The folding rear leg of a hand truck is held shut by a pedal-operated catch. You're designing the piece on the leg's steel caster bar that carries it. With the leg folded, an 18 mm tube on the frame crosses in front. From that tube's axis, the bar's top face is 43 mm lower and runs from 14 to 86 mm behind.

Your piece carries:
- the catch's M6 pivot screw, 67 mm behind the tube's axis and 14 mm above the bar;
- a 4 mm grooved pin for the catch's spring, 22 mm behind and 7 mm above.

It must also stop the leg against the tube. The catch is 4 mm thick and swings beside it, 6 mm from mid-plane to mid-plane. A foot presses the pedal with 300 N, 57 mm behind the screw, while the catch's heel rests on the bar 11 mm behind the screw. Powder coated, 2,000 a year.

The pedal works as a lever on its heel, so the screw is pulled up with 300 x (57 - 11) / 11 = 1,250 N. It acts 6 mm beside the plate and bends it sideways with 7.5 Nm. On its way down to the weld the load spreads about 14 mm forward, and 11 mm back to the plate's end. Over these 25 mm, 4 mm plate sees about 110 MPa from bending and 125 MPa with the direct pull, roughly a third of S355's yield strength.

One flat plate in S355 therefore does all three jobs, laser cut and welded on edge to the bar over the rear 47 mm of its 62 mm foot. At its front a horn rises 49 mm above the bar and ends in an upright edge, 9 mm behind the tube's axis. That edge meets the tube and stops the leg.

Only 2 mm is left between plate and catch, and a weld bead there would foul the catch's heel. The plate must therefore be welded from its other side only, right through its thickness. Its foot has a 3 mm bevel at 45 degrees along that side, which leaves 1 mm of the 4 mm for the arc to melt through; a square foot would leave all 4 mm. One of the leg's diagonal braces ends on the bar 2 mm from that side, so the plate must be welded before the brace is put on, and the weld kept nearly flush with the plate.

The screw's hole is cut at 6.6 mm: the coating can take 0.2 mm off its diameter and laser cutting another 0.1 mm, which leaves 6.3 mm for an M6 screw. A 6.2 mm hole could close to 5.9 mm. The grooved pin needs a true hole, so that one is drilled, and it is masked when the leg is coated. Its edge is 5 mm above the bar, but a weld in a bevel below it would come within 2 mm of it and could distort it. Bevel and weld therefore start 15 mm behind the foot's front end, which leaves the 25 mm under the screw fully welded. The free corners have 3 mm radii.

CAD program (OpenSCAD, mm):

```openscad
/*
Catch lug. Carries the catch and the pin for its spring; its horn stops the folded leg against the frame's 18 mm tube.

The tube's axis is at y = 85, z = 330 (STRUT_PIVOT); y points to the rear, z up and x away from the catch.
*/

$fn = 96;

THIN_T = 4;
STRUT_PIVOT = [85, 330];
PIVOT_D = 18;
CASTER_Z = 281;
CASTER_BAR_T = 6;
CATCH_PIVOT = [152, 301];
CATCH_SPRING_Y = 107;
ANCHOR = [CATCH_SPRING_Y, 294];
ANCHOR_D = 4;
BEVEL = 3;
BEVEL_START = 116;  // keeps the weld clear of the grooved pin's hole
BEVEL_L = 50;  // past the plate's rear end
LEG_FOOT_Z = CASTER_Z + CASTER_BAR_T;
FILLET = 3;

horn = STRUT_PIVOT[0] + PIVOT_D / 2;

// Rounds the outer corners, then the inner ones
module rounded(r) {
    offset(r = -r) offset(delta = r)
        offset(r = r) offset(delta = -r)
            children();
}

// Drawn in y and z
module side() {
    intersection() {
        // Runs on 10 mm below the foot, whose corners stay sharp
        rounded(FILLET)
            polygon([
                [103, LEG_FOOT_Z - 10], [163, LEG_FOOT_Z - 10], [163, 312], [122, 312],
                [104, 336], [horn, 336], [horn, 322]
            ]);
        translate([horn - 1, LEG_FOOT_Z]) square([80, 60]);
    }
}

module holes() {
    translate(CATCH_PIVOT) circle(r = 3.3);  // M6, with room for the coating
    translate(ANCHOR) circle(d = ANCHOR_D);
}

// The foot is welded through from this side only; a bead on the other would foul the catch
module bevel() {
    translate([THIN_T / 2, BEVEL_START + BEVEL_L, LEG_FOOT_Z])
        rotate([90, 0, 0])
            linear_extrude(BEVEL_L)
                polygon([[-BEVEL - 1, -1], [1, -1], [1, BEVEL + 1]]);
}

difference() {
    rotate([90, 0, 90])
        linear_extrude(THIN_T, center = true)
            difference() {
                side();
                holes();
            }
    bevel();
}
```
